When the operator tilts a sander's table, he should feel it click at 0, 15, 22.5, 30 and 45 degrees. A separate knob does the holding.
- A 2.5 mm steel quadrant swings with the table. Its rim has a radius of 165 mm about the hinge and carries V notches 2.7 mm deep, with flanks 40 degrees from the rim and a 3 mm root radius.
- At 0 degrees the working notch lies 13 degrees forward of straight down from the hinge.
- The fixed seat is a flat plastic ledge 170 mm below the hinge axis. It ends 5 mm behind the axis; two 3.5 mm screws stand 28 and 48 mm behind it.
- Sideways there is 11.5 mm between the housing and the lock knob.
- The level position must be adjustable at assembly.
- Wood dust, no lubrication. Two per machine, 40,000 a year.

The part has to give by a couple of millimetres thousands of times, so I form it from hard 301 stainless strip, 0.8 mm thick and 10 mm wide, blanked along the grain. It needs no plating.

The strip lies flat on the ledge, then rises gently to a folded nose of 4 mm outside radius with 45 degree flanks. The nose reaches 2.3 mm inside the rim. About 51 mm of strip is free, which gives 1.8 N/mm, so leaving a notch takes about 4 N at the nose. The stress is then near 200 MPa, far below what hard strip bears. That is a click and no lock, as asked.

Both screw holes are slots, 2 mm longer than they are wide. Sliding the strip 1 mm either way shifts the level position by about a third of a degree.

CAD program (CadQuery, mm):

```python
"""Detent spring.

The origin is on the ledge, midway across the strip, at the first screw: the rear one, 48 mm behind the hinge axis.
y points forward and z up.
"""

import math
import cadquery as cq

TABLE_Z = 340  # the table's top face, above the bench
LEDGE_Z = 158
DETENT_SCREWS, DETENT_T, DETENT_FLANK, NOSE_R, NOSE_OUT = (2, 22), 0.8, 45, 4, 1.7
HINGE_Y = 50
HINGE_DROP = 12
QUADRANT_R = (123, 165)
LOCK_ANGLE = 13
HINGE_Z = TABLE_Z - HINGE_DROP


def polar(radius, angle):
    return radius * math.cos(math.radians(angle)), radius * math.sin(math.radians(angle))


def outline(corners):
    """A polygon through (x, y, corner radius)."""
    points = [c[:2] for c in corners]
    sketch = cq.Sketch().polygon(points + points[:1])
    for x, y, radius in corners:
        if radius:
            sketch = sketch.reset().vertices(cq.selectors.NearestToPointSelector((x, y, 0))).fillet(radius)
    return sketch.reset()


def bent(points, t, radius):
    """The section of a bent sheet that lies to the left of the points."""
    ways = [(cq.Vector(*b) - cq.Vector(*a)).normalized() for a, b in zip(points, points[1:])]
    right, left = [], []
    for point, a, b in zip(points, ways[:1] + ways, ways + ways[-1:]):
        turn = a.cross(b).z
        other = cq.Vector(*point) + cq.Vector(0, 0, 1).cross(a + b) * (t / (1 + a.dot(b)))
        right.append((*point, (radius + t * (turn > 0)) * (a is not b)))
        left.append((other.x, other.y, (radius + t * (turn < 0)) * (a is not b)))
    return outline(right + left[::-1])


def from_hinge(radius, angle):
    """A place (y, z) from the hinge; the angle runs forward from straight down."""
    return polar(radius, angle - 90)


def detent_nose():
    """The middle of the detent's nose, from the first screw."""
    y, z = from_hinge(QUADRANT_R[1] + NOSE_OUT, LOCK_ANGLE)
    return HINGE_Y + y - DETENT_SCREWS[0], HINGE_Z + z - LEDGE_Z


def make_detent_spring():
    crest = cq.Vector(*detent_nose()) + cq.Vector(
        *polar((NOSE_R - DETENT_T) / math.cos(math.radians(DETENT_FLANK)), 90 + LOCK_ANGLE)
    )
    knee = crest + cq.Vector(*polar(11, LOCK_ANGLE + 180 + DETENT_FLANK))
    tip = crest + cq.Vector(*polar(8, LOCK_ANGLE - DETENT_FLANK))
    section = bent(
        [(-10, 0), (34, 0), (knee.x, knee.y), (crest.x, crest.y), (tip.x, tip.y)],
        DETENT_T,
        NOSE_R - DETENT_T,
    )
    spring = cq.Workplane("YZ").placeSketch(section).extrude(5, both=True)
    # Slots to set the table level
    slots = (
        cq.Workplane("XY")
        .pushPoints([(0, at - DETENT_SCREWS[0]) for at in DETENT_SCREWS])
        .slot2D(2 + 3.9, 3.9, 90)
        .extrude(DETENT_T)
    )
    return spring.cut(slots)


result = make_detent_spring()
```
